Your part retains a compression spring inside a brake cylinder, where the spring keeps a ball ramp closed.

All heights are on the cylinder's axis, z towards the open end:

- The spring is 21.5 mm outside. It stands on the ramp at z -33 and must be held to 21 mm length, with 180 N at rest and about 200 N when the ramp lifts 1 mm.
- The only anchorage is a snap ring in the 34 mm bore. Its lower face is at z -29 and its inside diameter 30.4 mm.
- A 10 mm screw runs through the middle and slides 1 mm.
- A nut 14.8 mm in diameter comes down to z -10.
- The piston's skirt surrounds the space above z -21, with a 38 mm bore.

Everything is bathed in brake fluid. 100,000 a year.

The spring must end at z -12, but the snap ring sits 17 mm lower. A top-hat cup bridges that: the flange bears under the ring, and the spring pushes up inside the crown.

The load is only 200 N, so 1 mm DC01 sheet is enough. It is blanked, drawn twice and trimmed. Brake fluid surrounds it, so it needs no coating.

The flange is 33.6 mm, which centres it in the 34 mm bore. The body is 27 mm outside and passes the snap ring with 1.7 mm all round. Inside, 25 mm leaves the spring free. The crown's top is at z -11, 1 mm short of the nut.

A 12 mm hole clears the screw by 1 mm all round and is pierced after drawing, so that drawing can't stretch it. The bends have radii of 2 to 3 mm to let the sheet flow.

CAD program (CadQuery, mm):

```python
"""Spring holder."""

import cadquery as cq

CLIP_Y = -29
HOLDER_T, HOLDER_D, HOLDER_FLANGE_D, HOLDER_TOP_Y, HOLDER_HOLE_D = 1, 27, 33.6, -11, 12
HOLDER_INSIDE = [(HOLDER_FLANGE_D / 2, CLIP_Y - HOLDER_T), (HOLDER_D / 2 - HOLDER_T, CLIP_Y - HOLDER_T, 3),
                 (HOLDER_D / 2 - HOLDER_T, HOLDER_TOP_Y - HOLDER_T, 2), (HOLDER_HOLE_D / 2, HOLDER_TOP_Y - HOLDER_T)]
HOLDER_OUTSIDE = [(HOLDER_HOLE_D / 2, HOLDER_TOP_Y), (HOLDER_D / 2, HOLDER_TOP_Y, 3), (HOLDER_D / 2, CLIP_Y, 2), (HOLDER_FLANGE_D / 2, CLIP_Y)]


def outline(*corners):
    points = [c[:2] for c in corners]
    face = cq.Sketch().polygon(points + points[:1])
    for x, y, radius in (c for c in corners if len(c) == 3):
        face = face.reset().vertices(cq.selectors.NearestToPointSelector((x, y, 0))).fillet(radius)
    return face.reset()


corners = HOLDER_INSIDE + HOLDER_OUTSIDE
arc = 360

result = cq.Workplane("XZ").placeSketch(outline(*corners)).revolve(arc, (0, 0, 0), (0, 1, 0))
```
